- Lid of a drone's slide-in battery pack, with the catch that holds the pack in. 60,000 a year.
- Datum: middle of the pack's nose, top of the tray z = 0, tail toward +y; mm.
- Tray: ABS, 32.6 x 94.5 at its top, 30.4 wide inside, closed permanently. Its rim and cross wall carry a 90 degree ridge for welding, 0.9 wide, whose crest is at z = 0 once welded. A cross wall ends at y = 73.1; behind it the tray is empty, with 3.1 of depth to move into.
- Drone: the pack slides under a ceiling at z = 1.35. The tail wall's inner face is at y = 84.5, with room up to z = 2.5 ahead of it. A thumb at y = 89.6 should free the pack with about 5 N.
- Ports in the nose, open upward: x = -6, 12.2 wide, to be closed down to z = -0.4; x = 8, 9.3 wide, down to z = -1.6. The widths are those at the sills, z = -5.3; from there each side leans outward by 3.5 degrees.
- Circuit board: top at z = -5.1, 29.6 wide, y = 1.2 to 14.4; it must be held down. Charge light at (13.3, 9.7).
- Cell: top at z = -1.3, 30 wide, y = 16.5 to 71.5. A thermistor on it, at (10, 20.5), reaches z = -0.8.

The tray is ABS and is closed for good, so the lid is ABS too and is welded on by ultrasound. It is a 1.1 mm plate, which stays 0.25 mm under the ceiling.

I cut the catch out of the plate itself: a tongue 22 mm wide and 21.4 mm long between two 1 mm slots, rooted at the cross wall. Its barb is 1 mm high and stands 0.75 mm above the ceiling's level behind the tail wall. The thumb presses 16.5 mm from the root. To lower the barb by 0.75 mm takes about 5.5 N, with 5.5 x 16.5 x 0.55 / 2.44 = 20 MPa at the root. If it is pushed to the tray's stop, about 30 MPa results. That holds for the plain section, and ABS yields at 40 to 45 MPa. Slots with square corners at the root can double the stress there, to 60 MPa at the stop, and start a crack. A round of 0.5 mm radius, about half the plate's thickness, still leaves some 1.5 x 30 = 45 MPa. So each slot ends in a round of 1 mm radius, which bulges away from the tongue. With that the stress rises about 1.3 times: to 1.3 x 20 = 26 MPa as the barb comes free, and to 1.3 x 30 = 39 MPa at the stop, which is below yield but has little to spare. Low ribs give the thumb a grip.

Two tabs reach down and close the ports. With their draft alone they would have only 0.005 mm (x = -6) and 0.02 mm (x = 8) of room on each side at their feet, less than mouldings vary, so they could wedge in the ports and hold the lid off its weld. Both tabs are therefore 0.15 mm narrower on each side, which leaves 0.155 and 0.17 mm at their feet. The slits beside them widen to 0.17 and 0.25 mm under the plate. Two pins, 5.1 mm long, keep the board down. A 1.6 mm hole shows the charge light. Over the cell the underside is plain, so that the cell has room to swell.

CAD program (FreeCAD, mm):

```python
"""Pack lid. Welded on the tray. Its springy tongue latches behind the drone's tail wall.

The brief's datum lies at (0, -16.5, 28.9) here; the axes point the same way."""

import math
import FreeCAD as App
import Part
from FreeCAD import Vector

DRAFT = math.tan(math.radians(0.7))
SHUT = math.tan(math.radians(3.5))  # lean of a notch's edges, along which the halves of the mould shut on each other
SKIRT_Z = 13
CELL = (30, 55, 12)
CELL_Y = 0
CELL_ROOM = 0.5
HOLDER_WALL = 1
PACK_HALF, PACK_Y, PACK_Z, PACK_H, PACK_WALL = 16.2, (-16.5, 78), SKIRT_Z + HOLDER_WALL, 16, 1.1
PACK_KEY = 2  # chamfer of the pack's lower edges; here it sets the round of the lid's front corners
PACK_BOARD, PACK_BOARD_Y, PACK_BOARD_Z = (29.6, 13.2, 1), -8.7, 22.8
PACK_LIGHT, LIGHT_D = (13.3, -6.8), 1.6
SOCKET = (12, 7, 4.6)
SOCKET_X = -6
USB_X, USB_MOUTH = 8, (9.3, 3.5)  # USB-C receptacle, shell 8.94 x 3.26
LATCH_W = 22
LATCH_CATCH_Y = 67.5
LATCH_BARB = (12, 1)
GRIP_Y, GRIP_RIB = (72, 74.2), (1.2, 0.6)  # ribs for finger and thumb
SLOT_END_R = 1  # round end of each slot at the tongue's root, against cracks
TAB_GAP = 0.15  # room on each side of a tab in its port, besides the draft


def outline(corners, z=0.0, inset=0.0):
    """A closed outline at height z through anticlockwise corners (x, y, radius), drawn in by inset."""
    points, ends = [Vector(x, y, z) for x, y, _ in corners], []
    for k, (_, _, radius) in enumerate(corners):
        before = (points[k] - points[k - 1]).normalize()
        after = (points[(k + 1) % len(points)] - points[k]).normalize()
        turn = math.atan2(before.cross(after).z, before.dot(after))
        inward = Vector(0, 0, 1).cross(before + after).normalize()
        corner = points[k] + inward * (inset / math.cos(turn / 2))
        radius = radius and max(radius - inset * math.copysign(1, turn), 0.2)
        reach, bulge = radius * math.tan(abs(turn) / 2), math.copysign(radius / math.cos(turn / 2) - radius, turn)
        ends.append((corner - before * reach, corner + inward * bulge, corner + after * reach, radius))
    edges = []
    for k, (start, middle, end, radius) in enumerate(ends):
        if radius:
            edges.append(Part.Arc(start, middle, end).toShape())
        edges.append(Part.LineSegment(end, ends[(k + 1) % len(ends)][0]).toShape())
    return Part.Wire(edges)


def symmetric(half):
    return half + [(-x, y, r) for x, y, r in reversed(half) if x]


def oblong(x0, x1, y0, y1, radius=0.0):
    return [(x0, y0, radius), (x1, y0, radius), (x1, y1, radius), (x0, y1, radius)]


def drafted(corners, z0, z1, draft=DRAFT):
    """A prism that narrows from z0 toward z1."""
    return Part.makeLoft([outline(corners, z0), outline(corners, z1, abs(z1 - z0) * draft)], True, True)


def pin(at, z0, z1, d, draft=0.0):
    """A round post or hole that has diameter d at z1 and grows toward z0."""
    foot, way, high = Vector(at[0], at[1], z0), Vector(0, 0, z1 - z0), abs(z1 - z0)
    if draft:
        return Part.makeCone(d / 2 + high * draft, d / 2, high, foot, way)
    return Part.makeCylinder(d / 2, high, foot, way)


def slab(x0, x1, y0, y1, z0, z1):
    return Part.makeBox(x1 - x0, y1 - y0, z1 - z0, Vector(x0, y0, z0))


def across(points, x0, x1):
    """A prism along x through points (y, z)."""
    profile = Part.makePolygon([Vector(x0, y, z) for y, z in points + points[:1]])
    return Part.Face(profile).extrude(Vector(x1 - x0, 0, 0))


def pair(*shapes):
    """The shapes on one side, and their mirror images on the other."""
    return [*shapes, *(shape.mirror(Vector(0, 0, 0), Vector(1, 0, 0)) for shape in shapes)]


PACK_TOP = PACK_Z + PACK_H
LATCH_ROOT_Y = CELL_Y + CELL[1] + CELL_ROOM + PACK_WALL
PORT_SILL = PACK_BOARD_Z + PACK_BOARD[2] - 0.2


def pack_plan():
    return symmetric([(PACK_HALF, PACK_Y[0], PACK_KEY + 0.8), (PACK_HALF, PACK_Y[1] - 1.2, 4), (0, PACK_Y[1], 120)])


def pack_ports():
    """The two notches in the pack's front: middle, width, and the height at which each is closed from above."""
    floor = PACK_BOARD_Z + PACK_BOARD[2]
    return [(SOCKET_X, SOCKET[0] + 0.2, floor + SOCKET[2] + 0.1), (USB_X, USB_MOUTH[0], floor + USB_MOUTH[1])]


def grip_ribs(z, way):
    (width, high), half = GRIP_RIB, LATCH_W / 2 - 1
    return [drafted(oblong(-half, half, y - width / 2, y + width / 2, 0.5), z, z + way * high, 0.3) for y in GRIP_Y]


under, half, (barb_w, barb_h) = PACK_TOP - PACK_WALL, LATCH_W / 2, LATCH_BARB
lid = Part.Face(outline(pack_plan(), under, -0.12)).extrude(Vector(0, 0, PACK_WALL))
# The slots beside the tongue; their round ends touch its sides and bulge away from it
lid = lid.cut(pair(slab(half, half + 1, LATCH_ROOT_Y + SLOT_END_R, PACK_Y[1] + 1, under, PACK_TOP),
                   pin((half + SLOT_END_R, LATCH_ROOT_Y + SLOT_END_R), under, PACK_TOP, 2 * SLOT_END_R)))
lid = lid.cut(pin(PACK_LIGHT, under, PACK_TOP, LIGHT_D))  # the charge light shines through this

parts = [across([(LATCH_CATCH_Y - 3.1, PACK_TOP), (LATCH_CATCH_Y, PACK_TOP), (LATCH_CATCH_Y, PACK_TOP + barb_h), (LATCH_CATCH_Y - 0.5, PACK_TOP + barb_h)], -barb_w / 2, barb_w / 2)]
parts += [*grip_ribs(PACK_TOP, 1), drafted(oblong(1 - half, half - 1, PACK_Y[1] - 2.3, PACK_Y[1] - 0.7, 0.5), PACK_TOP, PACK_TOP + 1.6, 0.15)]
# Tabs close the ports from above; pins keep the board down; ribs locate the lid
for x, w, low in pack_ports():
    reach = w / 2 + (low - PORT_SILL) * SHUT - TAB_GAP
    parts.append(drafted(oblong(x - reach, x + reach, PACK_Y[0] - 0.1, PACK_Y[0] + 0.95), under, low))
parts += pair(pin((PACK_BOARD[0] / 2 - 0.9, PACK_BOARD_Y - 2.9), under, PACK_BOARD_Z + PACK_BOARD[2], 1.6, DRAFT))
parts += pair(slab(PACK_HALF - PACK_WALL - 1, PACK_HALF - PACK_WALL, LATCH_ROOT_Y + 2, LATCH_CATCH_Y, under - 1.2, under))

result = lid.fuse(parts).removeSplitter()
Part.show(result)
```
